Plastic pump cases are clamped by steel studs through disc springs. PP creeps where it is pressed hard, so something must spread each spring's force.

- Each M5 stud pulls with 2,300 N, all the time, at up to 60 °C.
- The disc spring is 15 mm outside and bears on its outer edge.
- The studs stand on a radius of 78.5 mm, 60° apart, in a PP case of 88 mm outer radius. A recess may be cut to suit, but at least 1.5 mm of wall must remain outside it.
- Pressure on the PP: 6 MPa at most.
- A cover keeps most acid vapour away, but not all.
- 960 are wanted a year.

Under the spring alone the pressure would be 2,300 N on about 153 mm², or 15 MPa. There is no room to grow outward, so the pad grows along the stud circle: a curved slot shape, 15 mm wide, whose centreline spans 14° at radius 78.5 mm. Less the 5.5 mm stud hole it covers 440 mm², which brings the PP down to 5.2 MPa. It stays 2 mm inside the case's edge, enough for a recess with a little play.

Spreading the force bends the pad, most at the stud hole, where 9.5 mm of width remain. Half the load, 1,150 N, acts there with a lever of about 3.4 mm. At 4 mm thick that gives 155 MPa, below the 205 MPa or so at which 316 yields. At 3 mm it would be 275 MPa, and the pad would dish.

A flat part with a curved outline suits laser cutting. Tumbling takes off the burrs, and passivating helps it against the vapour.

The model, in CadQuery:

```python
"""Load pad."""

import math

import cadquery as cq

SHEET = 12
STUD_R = 78.5
LOAD_PAD_W, LOAD_PAD_T, LOAD_PAD_ARC = 15, 4, 14  # it spreads a stud's 2.3 kN to 5 MPa on the PP


def holes(body, d, spots, top=SHEET, depth=None):
    """Holes from the face z = top downward, as far as z = 0 if no depth is given."""
    tools = (
        cq.Workplane("XY", origin=(0, 0, top))
        .pushPoints(spots)
        .circle(d / 2)
        .extrude(-(depth or top))
    )
    return body.cut(tools)


def kidney(width, z0, z1, angle=0):
    """A curved slot on the studs' circle."""

    def point(r, degrees, along=0):
        """The point at a radius and an angle, moved along the tangent there."""
        a = math.radians(degrees)
        return (
            r * math.cos(a) - along * math.sin(a),
            r * math.sin(a) + along * math.cos(a),
        )

    start, end = angle - LOAD_PAD_ARC / 2, angle + LOAD_PAD_ARC / 2
    inner, outer = STUD_R - width / 2, STUD_R + width / 2
    return (
        cq.Workplane("XY", origin=(0, 0, z0))
        .moveTo(*point(outer, start))
        .threePointArc(point(outer, angle), point(outer, end))
        .threePointArc(point(STUD_R, end, width / 2), point(inner, end))
        .threePointArc(point(inner, angle), point(inner, start))
        .threePointArc(point(STUD_R, start, -width / 2), point(outer, start))
        .close()
        .extrude(z1 - z0)
    )


piece = kidney(LOAD_PAD_W, 0, LOAD_PAD_T)
piece = holes(piece, 5.5, [(STUD_R, 0)], LOAD_PAD_T)

result = piece
```
